Job: carry a small hot-air engine over its first compression after a finger flick, and serve as the power piston's crank. That compression takes an estimated 20 mJ. Aim for a rim speed below 1.5 m/s, since pupils will do the flicking.

Measure along the shaft from the bearing's inner ring, outwards. A spacer, 5 mm across, fills the first 4 mm and the wheel bears on its end. No part of the wheel may come closer to the ring than 1 mm. The shaft is 3.99 mm, reaches 11 mm and has a flat centred at 9 mm. The crank pin, an M2 screw through a sleeve with a 5 mm flange, needs a seat at 11.5 mm and 4 mm of thread. It stands 5.5 mm from the axis, directly opposite the flat, and carries 4 N.

The engine may stand 90 mm high and the shaft's axis is 64.5 mm up, so there is room out to a radius of 25.5 mm. The wheel is handled daily and stored for months. We build 5,000 engines a year, one wheel each.

A flick sets rim speed, so the energy depends on how much mass sits near the rim. I use free-cutting steel, 50 mm across. The wheel has about 1.6 × 10⁻⁵ kg m², so 20 mJ needs 50 rad/s, or 1.25 m/s at the rim. Aluminium of the same shape would need about 2.1 m/s.

The inner face is recessed 3 mm deep and 42 mm wide. This leaves a 5 mm thick rim round a 2 mm web. It also lets the rim reach back over the spacer to 1 mm from the ring, which keeps the overhang short. Five 6.5 mm holes lighten the web, where mass helps less than in the rim.

A 16 mm hub carries the M3 set screw onto the flat, and opposite it the M2 crank thread, 5 mm deep. The thread has at least 1.5 mm of metal on either side.

It is turned, drilled and tapped, then chromed against rust from hands, with the fits masked.

CAD program (OpenSCAD, mm):

```openscad
// Flywheel. Steel, so that a light flick carries it over the first compression.
//
// z = 0 is the rim's inner face, 1 mm out from the bearing's inner ring; z points outwards along the shaft.

$fn = 96;
eps = 0.01;

PITCH = [[2, 0.4], [2.5, 0.45], [3, 0.5], [4, 0.7], [6, 1]];  // ISO metric coarse
POINT = 0.5 / tan(59);  // length of a drill's point over its diameter
FINE_EDGE = 0.2;
SHAFT_D = 4;
FLY_D = 50;
FLY_T = 5;
FLY_EDGE = 0.6;
FLY_RECESS_D = 42;
FLY_RECESS = 3;
FLY_HOLES = 5;
FLY_HOLE_D = 6.5;
FLY_HOLE_R = 16;
HUB_D = 16;
HUB_END = 10.5;
FLY_SET = 8;
POWER_THROW = 5.5;
CRANK_TAP = 5;

// A blind tapped hole, down from the origin, with the drill's point.
module tapped(size, depth) {
    pitch = lookup(size, PITCH);
    drill = size - pitch;
    drill_depth = depth + 2 * pitch;
    rotate_extrude()
        polygon([
            [0, eps],
            [size / 2, eps],
            [size / 2, -depth],
            [drill / 2, -depth],
            [drill / 2, -drill_depth],
            [0, -drill_depth - POINT * drill],
        ]);
}

// Rim, web and hub, with the shaft's bore.
module body() {
    rotate_extrude($fn = 192)
        polygon([
            [SHAFT_D / 2, FLY_RECESS],
            [FLY_RECESS_D / 2, FLY_RECESS],
            [FLY_RECESS_D / 2, FLY_EDGE],
            [FLY_RECESS_D / 2 + FLY_EDGE, 0],
            [FLY_D / 2 - FLY_EDGE, 0],
            [FLY_D / 2, FLY_EDGE],
            [FLY_D / 2, FLY_T - FLY_EDGE],
            [FLY_D / 2 - FLY_EDGE, FLY_T],
            [HUB_D / 2, FLY_T],
            [HUB_D / 2, HUB_END - FINE_EDGE],
            [HUB_D / 2 - FINE_EDGE, HUB_END],
            [SHAFT_D / 2, HUB_END],
        ]);
}

module set_screw() {
    translate([0, 0, FLY_SET])
        rotate([0, 90, 0])
            cylinder(d = 3, h = HUB_D);
}

difference() {
    body();
    for (i = [0 : FLY_HOLES - 1])
        rotate([0, 0, i * 360 / FLY_HOLES])
            translate([FLY_HOLE_R, 0, FLY_RECESS - eps])
                cylinder(d = FLY_HOLE_D, h = FLY_T - FLY_RECESS + 2 * eps);
    translate([-POWER_THROW, 0, HUB_END])
        tapped(2, CRANK_TAP);
    set_screw();
}
```
